The camera of a sewer crawler looks out through a glass dome, and this part holds the dome down on its seal, under sewage outside and up to 1 bar of gas inside. Measured from the front face of the 50 mm lens housing, the dome's flange, 37 mm across and 2 mm thick, rides 0.1 mm up on an O-ring of 30.5 mm mean diameter, and the dome itself is 28 mm across. Four M3 screws on a 43 mm circle pass through into the hull; the lens begins to see sideways 5 mm above the face, and 12 mm lamp heads stand 33 mm from the centre. 30 are needed a year.

Glass must not be pinched between metal faces. The rebate is therefore 2.1 mm deep for a 2 mm flange: the ring closes metal to metal on the housing while the O-ring presses the glass up against the lip.

Gas at 1 bar pushes the dome out with 0.1 x π/4 x 30.5² = 73 N, only 18 N a screw. A lip 1.9 mm thick, overlapping the flange by 4.2 mm all round, is ample. The ring itself is 4 mm high and stays below the lens's view, but on a plain front face its screws wouldn't: their button heads, 1.65 mm high, would reach 5.65 mm above the housing, 0.65 mm into the view. The four holes therefore have counterbores 6 mm across and 1.5 mm deep in the front face, which bring the heads down to 4.15 mm; the screws are M3 x 10, as 12 mm ones would run out of thread in the hull. The counterbores leave 0.5 mm of wall to the outside, thinned to 0.1 mm at the front face by the outer edge's chamfer, and reach 0.1 mm over the rebate with 0.4 mm of metal between.

The rebate is 37.2 mm across and the bore 28.6, so the glass has play on both diameters. The outside matches the housing's 50 mm and clears the lamps by 2 mm. It is a round part, so it is turned from 6061-T6, drilled and counterbored in a jig, and anodised. The rebate's mouth and the bore's front edge are chamfered.

The part in build123d (millimetres):

```python
"""Clamp ring."""

from build123d import *

CLEAR = {2: 2.4, 2.5: 2.9, 3: 3.4, 4: 4.5, 5: 5.5}
EDGE = 0.4
NOSE_D = 50
NOSE_PCD = 43
DOME_D = 28
DOME_FLANGE = 37
DOME_FLANGE_T = 2
DOME_GAP = 0.1  # the glass rides on its O-ring and isn't pinched between metal faces
CLAMP_T = 4
SCREW_WELL, SCREW_SUNK = 6, 1.5  # keeps the M3 button heads below the lens's view


def shape(corners):
    """A closed outline through (x, y) or (x, y, corner radius)."""
    with BuildSketch() as sketch:
        with BuildLine():
            Polyline(*[c[:2] for c in corners], close=True)
        make_face()
        for x, y, *radius in corners:
            if radius and radius[0]:
                fillet(sketch.vertices().sort_by_distance((x, y, 0))[0], radius[0])
    return sketch.sketch


def section(corners):
    """The half section (radius, z) of a round piece, ready to revolve about z."""
    return Plane.XZ * shape(corners)


def bolt_circle(pcd):
    return PolarLocations(pcd / 2, 4, 45)


CLAMP_BORE, CLAMP_REBATE, CLAMP_DEPTH = DOME_D / 2 + 0.3, DOME_FLANGE / 2 + 0.1, DOME_FLANGE_T + DOME_GAP

with BuildPart() as ring:
    revolve(section([(CLAMP_REBATE + EDGE, 0), (NOSE_D / 2, 0), (NOSE_D / 2, CLAMP_T - EDGE), (NOSE_D / 2 - EDGE, CLAMP_T), (CLAMP_BORE + EDGE, CLAMP_T),
                     (CLAMP_BORE, CLAMP_T - EDGE), (CLAMP_BORE, CLAMP_DEPTH), (CLAMP_REBATE, CLAMP_DEPTH), (CLAMP_REBATE, EDGE)]), Axis.Z)
    with Locations((0, 0, CLAMP_T)):
        with bolt_circle(NOSE_PCD):
            CounterBoreHole(CLEAR[3] / 2, SCREW_WELL / 2, SCREW_SUNK)

result = ring.part
```
